In a machine that packs small parts in carrier tape, a toothed wheel pulls the sealed tape by its edge holes, and this part rolls on top to keep the holes on the teeth. It turns on a fixed steel axle of 7.98 mm diameter, which stands out 60 mm from a sprung arm to a 13 mm head; with no tape in, the axle's middle rests 10 mm above the wheel's rim, and measured from the arm's face the rim spans 5 to 10.2 mm, the teeth are centred at 9.85 mm, 0.8 mm thick and 1.2 mm high, and the tape's near edge lies at 8.1 mm. The tape is 8 to 56 mm wide, first 24 mm, and moves in steps at up to 80 mm/s under a force estimated at 8 N; the hall is dry, nobody should have to oil the part, and 60 are needed a year.

The roller must press beside the teeth without touching them, and run dry. I turn it from acetal rod, which slides on a steel axle without oil and is softer than the wheel and its teeth. At 60 a year a mould would not pay.

The diameter is 20 mm, so the roller just meets the rim when no tape is in. A groove 2 mm wide and 2 mm deep runs over the teeth. It leaves 2 - 1.2 = 0.8 mm above their tips and 0.6 mm on each side.

The roller is 59.6 mm long on a 60 mm axle. That end play of 0.4 mm lets it turn freely and uses only part of the groove's side clearance. The length also covers the whole of a 24 mm tape; a 56 mm tape stands out about 4 mm past it.

The bore is 8.1 mm, 0.12 mm over the axle. Even if only 10 mm of it carried the load, the pressure would be 8 / (8 x 10) = 0.1 MPa, so it needs no bearing. Both ends have 0.5 mm chamfers.

CAD program (FreeCAD, mm):

```python
"""Pinch roller. z runs along the axle toward its head, and z = 0 lies 0.1 out from the arm's face."""

import FreeCAD as App
import Part
from FreeCAD import Vector

TAPE_EDGE = 225
LEDGE = 998
HOLE_LINE = TAPE_EDGE - 1.75  # EIA-481
INDEX_XS = (-480, 156)
ROLLER_LENGTH = 60
ROLLER_BORE = 8.1
PINCH_D = 20
PINCH_PIVOT = (-440, 233, 1022)
PINCH_AXIS = (INDEX_XS[0], PINCH_PIVOT[1], LEDGE + PINCH_D / 2)


def turned(point, outline):
    """An outline of (diameter, distance from the point), revolved."""
    closed = [(0, outline[0][1]), *outline, (0, outline[-1][1]), (0, outline[0][1])]
    half = Part.Face(Part.makePolygon([point + Vector(d / 2, 0, z) for d, z in closed]))
    return half.revolve(point, Vector(0, 0, 1), 360)


def stepped(point, *steps, lead):
    """A shaft of (diameter, length) steps, with a chamfer of lead at both ends."""
    outline, z = [], 0
    for d, length in steps:
        outline += [(d, z), (d, z + length)]
        z += length
    first, last = steps[0][0], steps[-1][0]
    outline = [(first - 2 * lead, 0), (first, lead), *outline[1:-1], (last, z - lead), (last - 2 * lead, z)]
    return turned(point, outline)


# The groove clears the pin wheel's teeth
groove = PINCH_AXIS[1] - HOLE_LINE
part = stepped(Vector(0, 0, 0.1), (PINCH_D, groove - 1.1), (PINCH_D - 4, 2), (PINCH_D, ROLLER_LENGTH - groove - 1.3), lead=0.5)
part = part.cut(Part.makeCylinder(ROLLER_BORE / 2, ROLLER_LENGTH))

result = part
Part.show(result)
```
